An energy chain hangs beside a robot's lift column and feeds the moving carriage. Its upper end needs a fixed seat. Take the column's rear right edge as datum for width and depth, and the middle of the fixings for height.
- The column's flat back has two M3 threads 7 inside the edge, 4.5 above and below the middle.
- The chain's end link has a flat tongue, 20 wide, centred 15.5 outside the edge. Its seat is 14 behind the column's back, with two 3.4 holes at mid-height, 5 to each side of the tongue's centre.
- The link's body begins 12.5 below the middle.
- A cover's inner side is 30 outside the edge.
- Chain and cables pull with up to 20 N as the lift moves.
- 100 a year.

The pull is small and the number low, so a plain block of sintered PA12 does the job: 38.5 wide, 14 deep and 21 high. Its depth puts the tongue's seat where the chain needs it, and its height stays 2 mm clear of the link's body.

About a third of the width lies on the column's back; the rest stands out sideways to the chain. The chain pulls 22.5 mm from the two M3 screws, so they carry a moment of 20 x 0.0225 = 0.45 N m, or 50 N each over their 9 mm spacing. Their heads sit in deep counterbores, which leave 5 mm of nylon under them and let short screws do.

The tongue is held by two 2.9 mm tapping screws in 2.3 mm holes, 8.5 deep, so no inserts are needed. The upright corners are rounded by 2 mm.

The model, in CadQuery:

```python
"""Chain anchor, where it sits in the robot: x points to the robot's left, y to its rear, z up from the floor.

The column's rear right edge is at x = -60, y = 25, and the middle of the fixings at z = 606.5.
"""

import cadquery as cq

SPINE_BACK = 25
CHAIN_R = 38
CHAIN_X, CHAIN_Y, CHAIN_FIXED_Z, CHAIN_SEAT, CHAIN_LUG = -75.5, 12, 575, 11, (21, 42)

x0, x1 = CHAIN_X - 10, -47
rear = CHAIN_Y + CHAIN_R - CHAIN_SEAT
bottom = CHAIN_FIXED_Z + CHAIN_LUG[0]
middle = CHAIN_FIXED_Z + sum(CHAIN_LUG) / 2

part = (
    cq.Workplane("XY", origin=(x0, SPINE_BACK, bottom))
    .box(x1 - x0, rear - SPINE_BACK, CHAIN_LUG[1] - CHAIN_LUG[0], centered=False)
    .edges("|Z")
    .fillet(2)
)

# Clearance holes, counterbored for the heads: cap screws M3x10 with a grip of 5.
part = (
    part.faces(">Y")
    .workplane(origin=(-53, rear, middle))
    .pushPoints([(0, -4.5), (0, 4.5)])
    .cboreHole(3.4, 5.5 + 0.7, rear - (SPINE_BACK + 5))
)

# Pilot holes for tapping screws 2.9x9.5, which clamp 3 and have 2 to spare at the tip.
part = (
    part.faces(">Y")
    .workplane(origin=(CHAIN_X, rear, middle))
    .pushPoints([(-5, 0), (5, 0)])
    .hole(2.3, 9.5 + 2 - 3)
)

result = part
```
